A worn varistor must cut itself off. This part is the link that opens: it carries the surge from a blade's post to the varistor's lug, and springs off when the solder on the lug melts at 138 °C.

Datum is the centre of the lug's face; x runs toward the post, h away from the lug, in mm.

- Lug: 4.4 along x, 12 across, with 0.2 of solder on it.
- Post: x = 21 to 24.5, face at h = 1.2, 12 across, soldered for good.
- Shutter: a plate at h = 0.3 to 1.3 between lug and post. Its edge, bevelled at 60°, waits at x = 2.8 and pushes toward the lug with 3.8 N. It must pass under the opened link.
- Cap wall: h = 7.2.

The free end must lift by at least 2.5. Surges are 30 kA, 8/20 µs, about 12,600 A²s, and air reaches 80 °C. 180,000 a year.

The link must be a conductor and a spring at once, so I form it from phosphor bronze strip, 12 x 0.3 mm, and tin it. A surge heats its 3.6 mm² by 1.1e-7 x 12,600 / (3.3e6 x (3.6e-6)²), about 30 K.

The shape is that of the soldered link. A flat root covers the post over 3.5 x 12 mm, and a flat foot about 4.2 mm long lies on the lug. Between them the strip arches 2.4 mm clear of the shutter and 3.2 mm short of the cap.

Before soldering, the foot stands about 3 mm off. Taken as a straight beam, holding it down needs 3 x 110,000 x 0.027 x 3 / 21³ = 2.9 N. That puts roughly 340 MPa in the root, which spring-hard strip bears.

From the foot the strip rises at 60° to match the shutter's bevel. Without friction, the 3.8 N push then also lifts the foot with 3.8 / tan 60° = 2.2 N. Bends have an inner radius of 0.6 mm, twice the thickness.

The model, in CadQuery:

```python
"""Disconnect strip, soldered, in the plug's frame: the centre of the lug's face lies at (-9.6, -0.3, 27), x runs toward the post and h along -y."""

from math import radians, tan
import cadquery as cq

WEB_Y = 0.5  # half of the wall that the blade lies on; the wall's middle is y = 0
BLADE_X = 11.4
BLADE_W = 7
BLADE_T = 1
LUG_X, LUG_Z, LUG_W, LUG_H = -9.6, 27, 4.4, 0.8
STRIP_T = 0.3
STRIP_R = 0.6
STRIP_W = 12
STRIP_ANGLE = 60
ARCH_H = 3.5
SOLDER_T = 0.2
POST_X = (BLADE_X, BLADE_X + BLADE_W / 2)
FOOT_X, FOOT_Y, ROOT_Y = LUG_X + LUG_W / 2 + 0.2, WEB_Y - LUG_H - SOLDER_T - STRIP_T / 2, -WEB_Y - BLADE_T - STRIP_T / 2
STRIP_LINE = [(POST_X[1], ROOT_Y), (POST_X[0] - 0.3, ROOT_Y), (POST_X[0] - 2.8, FOOT_Y - ARCH_H), (FOOT_X + ARCH_H / tan(radians(STRIP_ANGLE)), FOOT_Y - ARCH_H),
              (FOOT_X, FOOT_Y), (LUG_X - LUG_W / 2, FOOT_Y)]


def bent(line, thickness, radius):
    """The edge view of a strip, bent about its middle line with this inner radius:
    its sharp outline, and the corners to round as (x, y, radius)."""
    points = [cq.Vector(x, y, 0) for x, y in line]
    normals = [cq.Vector(a.y - b.y, b.x - a.x, 0).normalized() for a, b in zip(points, points[1:])]
    left, right, corners = [], [], []
    for i, p in enumerate(points):
        n1, n2 = normals[max(i - 1, 0)], normals[min(i, len(normals) - 1)]
        mitre = (n1 + n2) * (thickness / 2 / (1 + n1.dot(n2)))
        a, b = p + mitre, p - mitre
        left.append((a.x, a.y))
        right.append((b.x, b.y))
        if 0 < i < len(points) - 1:
            inner, outer = (a, b) if n1.cross(n2).z > 0 else (b, a)
            corners += [(inner.x, inner.y, radius), (outer.x, outer.y, radius + thickness)]
    return left + right[::-1], corners


outline, corners = bent(STRIP_LINE, STRIP_T, STRIP_R)
strip = (
    cq.Workplane("XY", origin=(0, 0, LUG_Z - STRIP_W / 2))
    .polyline(outline)
    .close()
    .extrude(STRIP_W)
)
for x, y, r in corners:
    strip = strip.edges(cq.selectors.NearestToPointSelector((x, y, LUG_Z))).fillet(r)

result = strip
```
